Inside a sealed camera head, a zoom camera has to be fixed to the floor of the housing and joined to the yoke that carries the head.

- Datum: tilt axis for lengths, lens axis for heights and sideways.
- Housing floor: flat, 2.5 thick, its inner face 33.5 below the lens axis. Along it the cavity is open from x -36 to 50.
- Camera: 50 wide, base 28.5 below the lens axis; M2.5 threads, 6 deep, at x -28 and 30, ±11 sideways. They can be reached only before the camera goes in.
- Yoke: 3 thick, under the housing. Its M3 x 10 countersunk screws come up at x ±17, ±9 sideways.
- The head weighs about 0.9 kg and may point any way.
- Dry inside. 30 a year, one each.

The gap between floor and camera is 5 mm, so a 5 mm plate sets the lens on its axis without shims. It is cut by laser from 6061, drilled and tumbled; inside the dry head it needs no coating.

The plate is 70 x 32, long enough to put metal round the camera's screws at x -28 and 30 and no wider than they need.

Those four M2.5 screws are countersunk from below, because the plate must lie flat on the housing. They go in on the bench, and camera and plate then slide in together.

The yoke's four M3 screws pass 3 mm of yoke and 2.5 mm of housing, which leaves 4.5 mm of thread in the plate. So it is threaded there and acts as the nut. Tightening clamps yoke, housing and camera into one stack, and the thin housing floor carries no thread.

These four screws pierce the sealed housing. With metal on metal alone, water could creep in under the yoke or the screws' heads, and on between floor and plate. So before the yoke goes on, a 2 mm bead of sealant is laid round each hole on the housing's underside, and the screws' heads are bedded in sealant too. The screws are tightened while it is wet, so that it spreads to a thin film and the stack stays firmly clamped. Whenever the yoke comes off, the sealant is cleaned away and laid afresh.

CAD program (FreeCAD, mm):

```python
"""Sled. Carries the zoom block; the yoke's screws hold it.

x runs forward from the tilt axis, y sideways from the lens axis; z = 0 is the underside, on the housing's floor, 33.5 below the lens axis.
"""

import FreeCAD as App
import Part
from FreeCAD import Vector

CLEARANCE = {2: 2.4, 2.5: 2.9, 3: 3.4, 4: 4.5, 5: 5.5, 6: 6.6}
COUNTERSUNK_HEAD = 2.24  # ISO 10642, in diameters
YOKE_SCREWS = [(x, y) for x in (-17, 17) for y in (-9, 9)]  # they pierce the sealed housing: sealant round each hole under the yoke, and under the heads
SLED_T = 5
SLED_SCREWS = [(x, y) for x in (-28, 30) for y in (-11, 11)]


def panel(x0, x1, y0, y1, t, r):
    box = Part.makeBox(x1 - x0, y1 - y0, t, Vector(x0, y0, 0))
    return box.makeFillet(r, [e for e in box.Edges if e.BoundBox.ZLength > t / 2])


def countersunk(d, depth):
    head, hole = COUNTERSUNK_HEAD * d / 2, CLEARANCE[d] / 2
    corners = [(0, 0), (head, 0), (hole, head - hole), (hole, depth), (0, depth), (0, 0)]
    section = Part.Face(Part.makePolygon([Vector(r, 0, z) for r, z in corners]))
    return section.revolve(Vector(0, 0, 0), Vector(0, 0, 1), 360)


sled = panel(-34, 36, -16, 16, SLED_T, 3)
for x, y in YOKE_SCREWS:
    sled = sled.cut(Part.makeCylinder(1.5, SLED_T + 2, Vector(x, y, -1)))
screw_hole = countersunk(2.5, SLED_T)
for x, y in SLED_SCREWS:
    sled = sled.cut(screw_hole.translated(Vector(x, y, 0)))

result = sled
Part.show(result)
```
